We need a tube that carries wires through the middle of a small robot joint and turns with the joint's output. It also carries the output's encoder ring. Measure from the inner face of the output flange.
- The flange is 4 mm thick behind that face, with a Ø10 hole.
- The rotor shaft around the tube has a Ø13.5 bore and spins at up to 3,000 rpm.
- A sealed 10 × 15 × 4 bearing in the shaft's far end lies at 77.5 to 81.5 mm. That distance can vary by 0.4 mm, and the bearing must take no end load.
- The encoder ring, bore 10.01, sits at 81.5 to 87.9 mm. Its M2 set screw bears on the tube at 86 mm.
- A circuit board starts at 88.5 mm.

Two wires of 2.9 mm and one of 2.4 mm pass through. Their plugs go through singly; the largest, on the 2.4 mm wire, is 5.8 × 4.5 mm, and the other two are round, 5 mm across. Besides that screw, the load is only the ring and the tube itself. We make 60 a year.

The largest plug measures 7.3 mm across its corners, and must go through first, while the tube is empty. The last round plug passes beside a 2.9 mm wire, which takes 5 + 2.9 = 7.9 mm, so the bore is 8 mm. Outside, 12 mm leaves 0.75 mm all round to the spinning shaft.

Drawn 6061 tube of 12 × 8 already has both sizes, so only the two ends are turned. The front spigot is Ø9.96 and 4 mm long, with room for adhesive in the flange's hole. The rear seat is Ø9.99, so that the bearing and the encoder ring slide on. It leaves a wall of 1 mm, enough for a ring of 13 grams and for its set screw. Tightened to 0.1 N m, the screw presses with about 250 N on a point of Ø1, which shears the wall at 80 MPa, half of what 6061-T6 bears.

The shoulder stops at 76.7 mm, 0.8 mm short of the bearing. That is twice the possible variation, so the tube never presses on the balls. The tube ends at 87.9 mm, level with the ring's hub and 0.6 mm below the board. Both mouths of the bore are chamfered 0.4 mm, because wires rub there. The tube is anodised. A layer of 10 µm adds about 0.01 mm to a diameter, so the rear seat is turned to Ø9.98 and reaches its Ø9.99 with the layer.

CAD program (FreeCAD, mm):

```python
"""Small cable tube."""

import math

import FreeCAD as App
import Part
from FreeCAD import Vector

EAR_T = 1.5
READER = (14, 10, 3.5)
TUBE_FLOAT = 0.8  # between a cable tube's shoulder and its bearing, twice what the two stacks can differ by

standoff, web = 20, 4
gear_l = 30
stack_l, winding, bearing = 14, 4, (20, 27, 4)
tube_bearing = (10, 15, 4)

# Stations run along the axis from the coupling (0) to the cap.
bulkhead = gear_l + 1
front_bearing = bulkhead + 1.5
motor_room = front_bearing + bearing[2]
stack = motor_room + 1 + winding
shield = stack + stack_l + winding + 1
brake = shield + bearing[2] + 2.5
board = brake + EAR_T + standoff
encoder = board - READER[2] - 4.5
shaft_end = encoder + 1
tube_seat, tube_bearing_at = tube_bearing[0], shaft_end - tube_bearing[2]
tube_shoulder = tube_bearing_at - TUBE_FLOAT
tube, tube_bore = tube_seat + 2, tube_seat - 2


def chamfered(profile):
    """A lathe profile of (diameter, z); a third number breaks that corner."""
    points = []
    for k, (d, z, *size) in enumerate(profile):
        for other in (profile[k - 1], profile[(k + 1) % len(profile)]) if size else ():
            share = size[0] / math.hypot((other[0] - d) / 2, other[1] - z)
            points.append((d + (other[0] - d) * share, z + (other[1] - z) * share))
        points += [] if size else [(d, z)]
    return points


def half_section(*profile):
    points = [Vector(d / 2, 0, z) for d, z in chamfered(profile)]
    return Part.Face(Part.makePolygon(points + points[:1]))


def cable_tube_profile():
    """Bonded into the output flange. Its far end floats in a sealed bearing in the rotor shaft, and carries the output's encoder ring."""
    end, spigot, seat = board - 0.6, tube_seat - 0.04, tube_seat - 0.01
    return [
        (tube_bore, end, 0.4), (tube_bore, -web, 0.4), (spigot, -web, 0.3), (spigot, 0), (tube, 0), (tube, tube_shoulder, 0.3),
        (seat, tube_shoulder), (seat, end, 0.3),
    ]


profile = cable_tube_profile()

result = half_section(*profile).revolve(Vector(0, 0, 0), Vector(0, 0, 1), 360)
Part.show(result)
```
